- Keypad and top seal of a portable roughness tester. Oil mist and dust must not get in at the keys or round the display.
- Datum: display centre; x along the case, y across, heights from the recess floor that the part lies on.
- Recess in the case: 0.25 mm deep, x ±62.7, y -22.2 to 17.7, swelling to 22.7 over the middle 96 mm.
- Display frame: flange 55.5 x 35 mm, level with the floor, with a 0.15 mm joint round it. Its window, 49.3 x 28.8 mm, must stay visible.
- Eight switch stems, 3 mm across: x ±37.5 and ±51.5, y -11 and 0. Their tips stand 0.35 mm above the floor; each needs 1 N and moves 0.25 mm.
- Under each group of four stems the floor is sunk 0.6 mm over 29 x 25 mm, centred on x ±44.5, y -5.5.
- 3,000 a year.

Eight separate buttons would be eight leaks, so a single polycarbonate film covers them all. It is 0.25 mm thick, which fills the recess flush, and it is stuck down except over the two sunk areas, where it can flex.

The keys are embossed warm over a tool and the outline is then die cut. Each pad rises 0.5 mm with 45° slopes. The height matters: the stem tips stand 0.35 mm above the floor and travel only 0.25 mm, so a flat film would hold every switch down. The raised pad clears the tip by 0.15 mm, and a press moves it 0.4 mm in all, within the 0.6 mm below.

A pad is 8.5 x 7 mm on top and 9.5 x 8 mm at its foot. That leaves at least 2.7 mm of free flat film between the pads and the glued edge.

The display opening is 51.5 x 31 mm. It shows the whole window and laps 2 mm onto the frame's flange all round, so the joint is covered.

The part in CadQuery (millimetres):

```python
"""Overlay. One film seals the keys and the joint round the display frame."""

import cadquery as cq

BULGE, BULGE_L = 5, 96
PANEL_L, PANEL_NEAR, PANEL_FAR, PANEL_R, PANEL_T = 125, -22, 17.5, 2, 0.25
KEY_L, KEY_W, KEY_H, KEY_R = 8.5, 7, 0.5, 1.5  # pads embossed in the overlay
KEY_XS, KEY_YS = (37.5, 51.5), (-11, 0)
KEYS = [(side * x, y) for side in (-1, 1) for x in KEY_XS for y in KEY_YS]  # the last is START
BORDER_L = 51.5
BORDER_W = 31


def plate(length, near, far, bulge, radius, thickness):
    """A rounded rectangular plate whose far side swells beside the display."""
    x, end = length / 2, BULGE_L / 2
    return (
        cq.Workplane("XY")
        .polyline([(-end, far), (-x, far), (-x, near), (x, near), (x, far), (end, far)])
        .bezier([(end, far), (0.75 * end, far), (0.5 * end, far + bulge), (0, far + bulge)])
        .bezier([(0, far + bulge), (-0.5 * end, far + bulge), (-0.75 * end, far), (-end, far)])
        .close()
        .extrude(thickness)
        .edges("|Z")
        .edges("<X or >X")
        .fillet(radius)
    )


def overlay_blank():
    window = cq.Workplane("XY").rect(BORDER_L, BORDER_W).extrude(PANEL_T).edges("|Z").fillet(1)
    return plate(PANEL_L, PANEL_NEAR, PANEL_FAR, BULGE, PANEL_R, PANEL_T).cut(window)


def key_pad():
    foot, top = (
        cq.Sketch().rect(KEY_L + 2 * flare, KEY_W + 2 * flare).vertices().fillet(KEY_R + flare)
        for flare in (KEY_H, 0)
    )
    return cq.Workplane("XY").placeSketch(foot, top.moved(cq.Location(cq.Vector(0, 0, KEY_H)))).loft()


pad = key_pad().val()
pads = cq.Workplane("XY").pushPoints(KEYS).eachpoint(lambda loc: pad.moved(loc))

result = overlay_blank().union(pads.translate((0, 0, PANEL_T))).cut(pads)
```
